This part closes the front half of the hull's tub, and the arm is bolted down on top of it. For driving-only runs the arm comes off, and the tub must stay shut against dust and gravel.

Take x from the middle of the robot, positive to the rear, and y from its centre line. The tub's walls are 8 mm thick, centred on y = ±78. Their top edges have M4 threads at x = -250 and 0 for this part, and M5 threads at x = -320, -180 and 38 for the arm. The arm's base is a flat plate that covers x = -332 to 50. The front cover starts at x = -330.6, 0.8 mm below the walls' top edges, and the rear deck at x = 52.2. Held out sideways with its load, the arm tips with 172 Nm. Quantity: one a year.

The arm's bolts go through this deck into the walls, so it is squeezed between base and wall and needs no bending strength of its own. Sideways, 172 Nm across the 156 mm between the bolt rows pulls with about 1,100 N on one row. A flat, solid plate passes that on without settling.

I use 3 mm aluminium 6061, laser-cut, 381.8 mm long and 168 mm wide. It overhangs each wall by 2 mm and leaves gaps of 1 mm to the front cover and 0.4 mm to the rear deck. Left open, these would stop gravel but not dust. So once both decks and the front cover are screwed down, I fill both gaps with neutral-cure silicone sealant, which doesn't corrode metal, and wipe it flush so that the arm's base still lies flat. It must cure before the arm goes on, and be cut and renewed whenever one of these three pieces comes off.

Four M4 screws hold it by themselves, so with both gaps sealed the tub stays closed when the arm is off. They are countersunk, because the arm's base must lie flat on top. The six M5 holes are plain clearance holes of 5.5 mm. There are no other openings: the arm's cables enter the hull elsewhere, and every hole here would let gravel in.

CAD program (CadQuery, mm):

```python
"""Front deck."""

import cadquery as cq

CLEARANCE = {2.5: 2.9, 3: 3.4, 4: 4.5, 5: 5.5, 6: 6.6, 8: 9.0}
SUNK_HEAD = 2.24  # ISO 10642, times the thread
WALL_W, WALL_T = 74, 8
TUB_W = WALL_W + WALL_T
HULL_H = 59
TUB_H = 80
SKIN_T = 3
NOSE = [(330, TUB_H), (345, 60), (345, -10), (296, -HULL_H)]
EDGE_W = WALL_W + WALL_T / 2
DECK_SPLIT_X = 52
FRONT_DECK_SCREWS_X = (-250, 0)
ARM_BOLTS_X = (-320, -180, 38)


def along_edges(xs):
    return [(x, s * EDGE_W) for x in xs for s in (-1, 1)]


deck = (
    cq.Workplane("XY")
    .box(NOSE[0][0] + DECK_SPLIT_X - 0.2, 2 * (TUB_W + 2), SKIN_T, centered=(False, True, False))  # the gaps at both ends are filled with silicone sealant
    .translate((-NOSE[0][0], 0, 0))
    .edges("|Z")
    .fillet(2)
    .faces(">Z")
    .workplane(origin=(0, 0, SKIN_T))
    .pushPoints(along_edges(FRONT_DECK_SCREWS_X))
    .cskHole(CLEARANCE[4], SUNK_HEAD * 4, 90)
    .faces(">Z")
    .workplane(origin=(0, 0, SKIN_T))
    .pushPoints(along_edges(ARM_BOLTS_X))
    .hole(CLEARANCE[5])
)

result = deck
```
